At a robot arm's wrist a cable comes out along the joint's axis and must turn at once toward the hand. A cover should hide the turn and hold the cable.

Origin where the axis meets the outer face of a flat metal leg, 24 mm wide; y toward the hand, z outward:
- The cable is about 3.5 mm thick and leaves an 8 mm opening at the origin.
- It goes on in a braided sleeve of 6 mm. Two collars of 6.6 mm, 5 mm apart, are shrunk onto the sleeve; the cover must hold it between them, against pull either way.
- Screw heads, 4 mm across and 1.6 mm high, stand at (±8, 0) and (±5.7, 5.7).
- The leg has M2 threads, 2 mm deep, at (±8, 15).
- The cable is in place before the cover goes on.
- Light, black and smooth to the touch; 20 a year.

The cover has a hollow, a rib and a slanting notch inside a thin shell. Powder printing in PA12 makes that in one piece with no tool. It comes out of the powder grainy, so it is then dyed black and vapour-smoothed.

The outside is a half-round of 12 mm radius, as wide as the leg, with a 1.4 mm wall. It is closed behind the axis and open toward the hand, where the cable leaves.

A rib 3.5 mm thick goes between the two collars. A rib of 5 mm would have no play there, and as the notch slants while the collars stand square to the sleeve, it would need about 5.8 mm between them, not 5. At 3.5 mm the rib needs 4.3 mm, and still goes in if the powder print comes out 0.3 mm too thick. Its notch is 6 mm wide, so the sleeve fits and the 6.6 mm collars stop against it. The notch opens toward the leg: the cover is simply set down over the cable, and the leg then closes the notch. It leans outward by about 9°, which starts the cable away from the joint.

The foot of the rib is cut back 1.2 mm deep and 2 mm high, to clear the nearest screw heads.

Two lugs, 2 mm thick, take the M2 screws. Holes of 4.4 mm in the roof let heads and driver through.

The part in CadQuery (millimetres):

```python
"""Wrist hood."""

import cadquery as cq

SHEET = 2
CLEAR = {2: 2.4, 2.5: 2.9, 3: 3.4, 4: 4.5}
HEAD_ROOM = {2: 4.4, 2.5: 5.2, 3: 6.2}
SMALL = {"d": 34, "horn_h": 2, "pcd": 16}
SLEEVE_D = 6
CLIP_L = 5  # between the sleeve's two collars
RIB_T = 3.5  # the rib goes between them, though its notch slants
HOOD_GRIP = ((0, -24.6, 7), (0, -1, 6))
FORK_W = 24
HOOD_Z, HOOD_SCREW = (-4.5, 21), (8, 15)


def block(xs, ys, zs):
    """A box between two values on each axis."""
    size = [abs(b - a) for a, b in (xs, ys, zs)]
    return cq.Workplane("XY").box(*size, centered=False).translate((min(xs), min(ys), min(zs)))


def both(half):
    return (-half, half)


def patch(xs, ys, radius):
    """A rectangle with round corners, between two values on x and y."""
    return (
        cq.Sketch()
        .push([(sum(xs) / 2, sum(ys) / 2)])
        .rect(abs(xs[1] - xs[0]), abs(ys[1] - ys[0]))
        .reset()
        .vertices()
        .fillet(radius)
    )


FORK_IN = SMALL["d"] + 2 * SMALL["horn_h"]
FORK_Y = FORK_IN / 2 + SHEET


def make_wrist_hood():
    """A half-round, under which the cable turns toward the hand, held by a rib; z = 0 is the leg's outer face."""
    r, spots = FORK_W / 2, [(x, HOOD_SCREW[1]) for x in both(HOOD_SCREW[0])]
    (_, y, rib), (_, outward, along) = HOOD_GRIP
    length = HOOD_Z[1] - HOOD_Z[0]

    end = cq.Workplane("XZ", origin=(0, HOOD_Z[1], 0))
    hood = end.circle(r).extrude(length)
    hood = hood.cut(end.circle(r - 1.4).extrude(length - 1.4))
    hood = hood.union(cq.Workplane("XZ", origin=(0, rib, 0)).circle(r).extrude(-RIB_T))

    notch = cq.Plane(origin=(0, rib, -y - FORK_Y), xDir=(1, 0, 0), normal=(0, along, -outward))
    hood = hood.cut(
        cq.Workplane(notch)
        .placeSketch(patch(both(SLEEVE_D / 2), (-SLEEVE_D / 2, 2 * SLEEVE_D), 2.9))
        .extrude(CLIP_L + 1, both=True)
    )
    hood = hood.cut(block(both(r), HOOD_Z, (-r, 0)))
    hood = hood.cut(block(both(SMALL["pcd"] / 2 + 0.5), (rib, rib + 1.2), (0, 2)))  # room for the screw heads on the leg

    for side in (-1, 1):
        hood = hood.union(
            block((side * (HOOD_SCREW[0] - 3), side * (r - 1)), (HOOD_SCREW[1] - 3.5, HOOD_SCREW[1] + 3.5), (0, 2))
        )
    return (
        hood.copyWorkplane(cq.Workplane("XY", origin=(0, 0, r)))
        .pushPoints(spots)
        .cboreHole(CLEAR[2], HEAD_ROOM[2], r - 2, r)  # the driver's way to its screws
    )


result = make_wrist_hood()
```
